The centre section of a UAV's wing has a carbon spar tube. A spanwise wall just ahead of it must join the skins, locate the ribs and support the camera at landing. 100 a year; damp inside.

From the middle (x), trailing edge (y) and belly (z up), in mm:
- Room: tube collars and a latch housing end at y = 191; the battery bay begins at y = 196.
- Skins' insides at z = −1 and about z = −41. End ribs' inner faces at x = ±403.
- Crossing ribs, slotted from the back up to z = −20: 3 thick from x = ±350 outward; 4 thick from x = −118 and x = 98.
- Two camera knees, 4 thick, from x = 148 and x = 198, have tongues at z = −26 to −14. Together they press with 450 N toward the back.
- A sliding bolt, 4 thick, crosses at x = 79, between z = −8 and the belly.
- Cable bundles up to 10 thick cross under the tube, below z = −28, near x = −300, −215 and −196.

With 5 mm of room and slots at every crossing, this is a job for 3 mm plywood, laser-cut in one piece 806 mm long and about 40 mm high. I varnish it but mask the glue faces.

The ribs are slotted from the back, so the web is slotted from the belly down to z = −20, each slot 0.2 mm wider than its rib. The frame then slides together and squares itself before gluing.

The knees' tongues go through mortises. If glue did nothing, 225 N on 4 × 3 mm would be 19 MPa of bearing pressure, which plywood stands. The bolt gets a notch open to the belly, 0.5 mm clear on each side. Three 12 mm holes at z = −32.5 pass the cables and leave some 3 mm of wood under them.

The model, in build123d:

```python
"""Spar web, drawn flat: its x is the aircraft's x, its y the aircraft's z. Its own z = 0 is the front face, at the aircraft's y = 194, and runs rearward to y = 191."""

import functools
import math
from bisect import bisect
from build123d import *

SKIN, PANEL_SKIN = 1.0, 0.9
TAIL = 2.1  # thickness of the trailing edge, with its bond line
CREST = 0.3  # place of the deepest point, as a share of the chord
REFLEX = 3  # the back runs out level with the belly, so that the wing trims without a tail
GLUE = 0.05  # bond line between the web and the back skin
PLY = 3
WALL_PLY = 4
HEAVY_PLY = 6
FIN_T = 2
JOINT_X = 409
KINK_X = 598
TIP_X = 966
PANEL_X = JOINT_X + FIN_T
AXIS_Z = -11  # the leading edge and the propeller shaft lie this far under the belly
WASHOUT, TWIST_Y = 0.047, 54  # slope of the outer belly, and the line that it turns about
ROOT_ROW = (30, 497, 0, -AXIS_Z, 70, 72, 0, 0)
JOINT_ROW = (JOINT_X, 340, 0, -AXIS_Z, 42, 46, 0, 0)
PANEL_ROW = (PANEL_X, 339, 0, -AXIS_Z, 42, 46, 0, 0)
KINK_ROW = (KINK_X, 258, -29, 9.3, 36, 38, -5, WASHOUT)
TIP_ROW = (TIP_X, 98, -86, 6, 24, 22, -14.5, WASHOUT)
CENTRE_X = [-JOINT_X, -ROOT_ROW[0], ROOT_ROW[0], JOINT_X]
BELLY, BACK = 1, -1
WEB_Y = 191
WEB_WAYS, WEB_WAY_D = [(-300, -32.5), (-215, -32.5), (-196, -32.5)], 12  # for cables
SLOT_PLAY = 0.2
HALVING_Z = -20  # ribs and webs are slotted to this height
ROOT_RIB_X, OUTER_RIB_X = JOINT_X - HEAVY_PLY, 350
BAY = (-116, 100, 196, 394)
LEFT_WALL_X, RIGHT_WALL_X = BAY[0] - WALL_PLY / 2, BAY[1] - WALL_PLY / 2
TURRET_AT = (175, 310, 3)
BRACKET_EAR = 25
KNEES_X = [TURRET_AT[0] + s * BRACKET_EAR - WALL_PLY / 2 for s in (-1, 1)]
KNEE_TAB = (-26, -14)
BOLT_X, BOLT_T, BOLT_Z = 79, 4, (-8, -3)


def on_section(row, side, t):
    """A point (y, z) of the section, from the nose (t = 0) to the end of the curved part."""
    _, front, rear, nose, run, depth, _, _ = row
    if side == BELLY:
        return front - run * t * t, -nose + nose * t * math.sqrt((2 - t * t) * (1 + (1 - t * t) ** 2))
    chord = front - rear
    if t < 0.4:
        turn = t / 0.4 * math.pi / 2
        return front - CREST * chord * (1 - math.cos(turn)), -nose - (depth - nose) * math.sin(turn)
    v = (t - 0.4) / 0.6
    return front - chord * (CREST + (1 - CREST) * v), -TAIL - (depth - TAIL) * (1 - REFLEX * v * v + (REFLEX - 1) * v**3)


@functools.cache
def contour(row, side, wall, steps):
    """Belly or back of one row, from the nose to the trailing edge, lying a wall inside the surface."""
    points = []
    for k in range(steps + 1):
        (y, z), (y0, z0), (y1, z1) = (on_section(row, side, k / steps + e) for e in (0, -1e-4, 1e-4))
        inward = side * wall / math.hypot(y1 - y0, z1 - z0)
        points.append((y - (z1 - z0) * inward, z + (y1 - y0) * inward))
    if side == BELLY:
        points.append((row[2], -wall))
    return [(y, z + row[6] + row[7] * (y - TWIST_Y)) for y, z in points]


@functools.cache
def contour_at(x, side, wall=0, steps=20, panel=None):
    """The same anywhere along the span; the surface is ruled from row to row."""
    x = abs(x)
    if x > JOINT_X + 1 if panel is None else panel:
        a, b = (PANEL_ROW, KINK_ROW) if x < KINK_X else (KINK_ROW, TIP_ROW)
    else:
        a, b, x = ROOT_ROW, JOINT_ROW, max(x, ROOT_ROW[0])
    f = (x - a[0]) / (b[0] - a[0])
    return [(p[0] + f * (q[0] - p[0]), p[1] + f * (q[1] - p[1])) for p, q in zip(contour(a, side, wall, steps), contour(b, side, wall, steps))]


def skin_at(x):
    return PANEL_SKIN if abs(x) > JOINT_X + 1 else SKIN


def height(x, y, side, wall=None):
    """z of the belly or the back, by default on its inside."""
    points = contour_at(x, side, skin_at(x) if wall is None else wall, 200)[::-1]
    k = min(max(bisect([p[0] for p in points], y), 1), len(points) - 1)
    (y0, z0), (y1, z1) = points[k - 1], points[k]
    return z0 + (z1 - z0) * (y - y0) / (y1 - y0)


def fitted(places, top, bottom):
    """Outline of a rib or web: straight where the skin is straight, a spline where it curves."""
    edges = []
    for level in (top, bottom):
        for run in places:
            points = [Vector(u, level(u)) for u in run]
            straight = max(Edge.make_line(points[0], points[-1]).distance_to(p) for p in points) < 0.02
            edges.append(Edge.make_line(points[0], points[-1]) if straight else Edge.make_spline(points))
    edges += [Edge.make_line((u, top(u)), (u, bottom(u))) for u in (places[0][0], places[-1][-1])]
    face = Face(Wire(edges))
    return face if face.normal_at().Z > 0 else -face


def spaced(*marks, steps=10):
    return [[a + (b - a) * k / steps for k in range(steps + 1)] for a, b in zip(marks, marks[1:])]


def web_outline(y, thick, *marks):
    """Between the skins at y, along the span."""
    faces = (y, y + thick)
    return fitted(spaced(*marks), lambda x: min(height(x, v, BELLY) for v in faces), lambda x: max(height(x, v, BACK) for v in faces) + GLUE)


def window(x0, x1, y0, y1, radius=0, mode=Mode.SUBTRACT):
    with Locations(((x0 + x1) / 2, (y0 + y1) / 2)):
        RectangleRounded(x1 - x0, y1 - y0, radius, mode=mode) if radius else Rectangle(x1 - x0, y1 - y0, mode=mode)


def mortise(x0, x1, y0, y1):
    window(x0 - SLOT_PLAY / 2, x1 + SLOT_PLAY / 2, y0 - SLOT_PLAY / 2, y1 + SLOT_PLAY / 2)


def holes(d, places, mode=Mode.SUBTRACT):
    with Locations(*places):
        Circle(d / 2, mode=mode)


def halving(u, thick, upward):
    """Slot for a crossing rib or web, open toward the belly or the back."""
    window(u - SLOT_PLAY / 2, u + thick + SLOT_PLAY / 2, *((HALVING_Z, 10) if upward else (-90, HALVING_Z)))


with BuildPart() as web:
    with BuildSketch():
        add(web_outline(WEB_Y, PLY, -ROOT_RIB_X, *CENTRE_X[1:3], ROOT_RIB_X))
        for x, thick in ((-OUTER_RIB_X - PLY, PLY), (LEFT_WALL_X, WALL_PLY), (RIGHT_WALL_X, WALL_PLY), (OUTER_RIB_X, PLY)):
            halving(x, thick, True)
        holes(WEB_WAY_D, WEB_WAYS)
        for x in KNEES_X:
            mortise(x, x + WALL_PLY, *KNEE_TAB)
        window(BOLT_X - BOLT_T / 2 - 0.5, BOLT_X + BOLT_T / 2 + 0.5, BOLT_Z[0] - 0.5, 0)
    extrude(amount=PLY)

result = web.part
```
